Design the cover for a rotating 24 GHz antenna under a farm drone. It must let the signal through all round and keep out rain, spray and wash water.

Measure from its open rim, downward. A fixed metal spigot enters 18 mm deep; its outside will follow your bore, 0.2 mm clear a side. It carries a 3 mm O-ring centred at 13 mm, in a groove whose root is 130.8 mm across; squeeze the ring by about a fifth. The ring must not be cut as the cover is pushed on. Four M3 screws, spaced evenly, enter the spigot radially at 6 mm.

The antenna sweeps a circle 113 mm across, down to 110 mm. The ground is 180 mm below the rim with the drone standing, and stubble must pass beneath. Sunlight, 0 to 40 °C, 20,000 a year.

Metal would blind the antenna, so this is a plastic cup. ASA stands sunlight and moulds well. A 2 mm wall would be light and fill easily, but cost the signal too much: at a permittivity of about 2.8 the wave is 7.5 mm long in ASA, so 2 mm is about a quarter of it, the worst thickness, and reflects some 22% of the power at each pass. Below the spigot the side wall is therefore 3.7 mm thick, half a wave, at which the reflections from its two faces cancel. It grows inward to that between 20 and 25 mm below the rim. The floor is as thick, because the plastic enters the mould at its middle, and a thin floor would freeze before the wall is packed. The cup weighs some 230 g, about 95 g more than with 2 mm throughout, and takes over three times as long to cool. The loss must be measured through this wall, as the permittivity is only approximate.

The cup is 140 mm across at the rim and 122 mm deep outside. It clears the antenna by nearly 8 mm all round and 8 mm below, and leaves 58 mm to the ground. Its sides taper by 1° to leave the mould, and the floor's edge is rounded to 7 mm so that stubble slides past.

The seal decides the bore. At 13 mm it is 135.5 mm across, which squeezes the cord from 3 to 2.4 mm. On its way there the O-ring has to pass the four 3.4 mm screw holes, whose edges would nick it. So the first 8.5 mm of bore is relieved by 0.5 mm a side, and a short ramp leads the ring into its squeeze beyond them. That leaves nothing to spare: at the holes' far edges the bore is 136.7 mm across and the ring 136.8 mm, and a cover pushed on off centre presses the ring against them. The holes' inner edges are therefore rounded by 0.3 mm after drilling, so that they can't nick it.

The model, in build123d:

```python
"""Radome. z = 0 is the ground; the open rim is at z = 180 and the cup hangs down from it."""

from collections import namedtuple
from functools import cache
from math import radians, tan
from build123d import *

CUT = Mode.SUBTRACT
UP = (0, 0, 1)
PITCH = {3: 0.5, 4: 0.7, 5: 0.8, 6: 1, 10: 1.5}
CLEAR = {3: 3.4, 4: 4.5, 5: 5.5}
Bore = namedtuple("Bore", "place d depth kind", defaults=["drill"])  # kind: drill, tap or ream


def spot(at, out=UP):
    """A place on a face; its z points out of the work."""
    return Plane(at, z_dir=out).location


def slope(angle):
    return tan(radians(angle))


RADAR_D = 140
RADAR_Z = (58, 180)
RADOME_SCREWS = [Rot(0, 0, 45 + 90 * k) * spot((RADAR_D / 2 - 0.1, 0, RADAR_Z[1] - 6), (1, 0, 0)) for k in range(4)]
RADOME_T = 2  # round the spigot
RADOME_WALL, RADOME_RAMP = 3.7, (20, 25)  # half a wave in ASA, for wall and floor; the depths between which the wall grows to it
HOLE_ROUND = 0.3
RADOME_MOUTH = [(0, 0.8), (1, 0.5), (8.5, 0.5), (10, 0)]  # depth and relief: the O-ring barely touches the bore at the screw holes


def outline(points, radius=0):
    """A polygon with rounded corners; a third number in a point is that corner's own radius."""
    flat = [tuple(p[:2]) for p in points]
    area = sum(a[0] * b[1] - a[1] * b[0] for a, b in zip(flat, flat[1:] + flat[:1]))
    with BuildSketch() as sketch:
        Polygon(*(flat if area > 0 else flat[::-1]), align=None)
        for p in points:
            if r := (p[2] if len(p) > 2 else radius):
                fillet(sketch.vertices().sort_by_distance((*p[:2], 0))[0], r)
    return sketch.sketch


@cache
def revolved(*profile):
    """(radius, z) points turned about z."""
    with BuildPart() as feature:
        revolve(Plane.XZ * outline(profile), Axis.Z)
    return feature.part


def spun(profile, mode=Mode.ADD, place=Location()):
    add(place * revolved(*profile), mode=mode)


def radome_bore(depth, play=0):
    """(radius, z) from the radome's rim down to that depth; with play, the spigot that enters it."""
    return [(RADAR_D / 2 - RADOME_T - d * slope(1) + relief - play, RADAR_Z[1] - d) for d, relief in (*RADOME_MOUTH, (depth, 0))]


RADOME_BORES = [Bore(place, CLEAR[3], 3) for place in RADOME_SCREWS]


def radome_moulding():
    r, (z0, z1), (start, full) = RADAR_D / 2, RADAR_Z, RADOME_RAMP
    top, corner = [(x + RADOME_T - RADOME_WALL, z) for x, z in (radome_bore(d)[-1] for d in (full, z1 - z0 - RADOME_WALL))]
    with BuildPart() as part:
        spun([(0, z0), (r - 2.1, z0, 7), (r, z1), *radome_bore(start), top, (*corner, 7 - RADOME_WALL), (0, corner[1])])
    return part.part


blank = radome_moulding()
bores = RADOME_BORES

holes = []
for place, d, depth, kind in bores:
    core, deep = ((d - PITCH[d]) / 2, depth + 3 * PITCH[d]) if kind == "tap" else (d / 2, depth)
    step = [(d / 2, -depth), (core, -depth)] if kind == "tap" else []
    holes.append(place * revolved((0, 0.5), (d / 2, 0.5), *step, (core, -deep), (0, -deep - core * slope(31))))
with BuildPart() as part:
    add(blank)
    add(holes, mode=CUT)
    curves = part.edges().filter_by(GeomType.LINE, reverse=True)
    inner = [tuple((place * Pos(CLEAR[3] / 2, 0, -1.5)).position) for place in RADOME_SCREWS]  # a point by each hole's inner edge
    fillet([curves.sort_by_distance(at)[0] for at in inner], HOLE_ROUND)  # the O-ring passes these edges

result = part.part
```
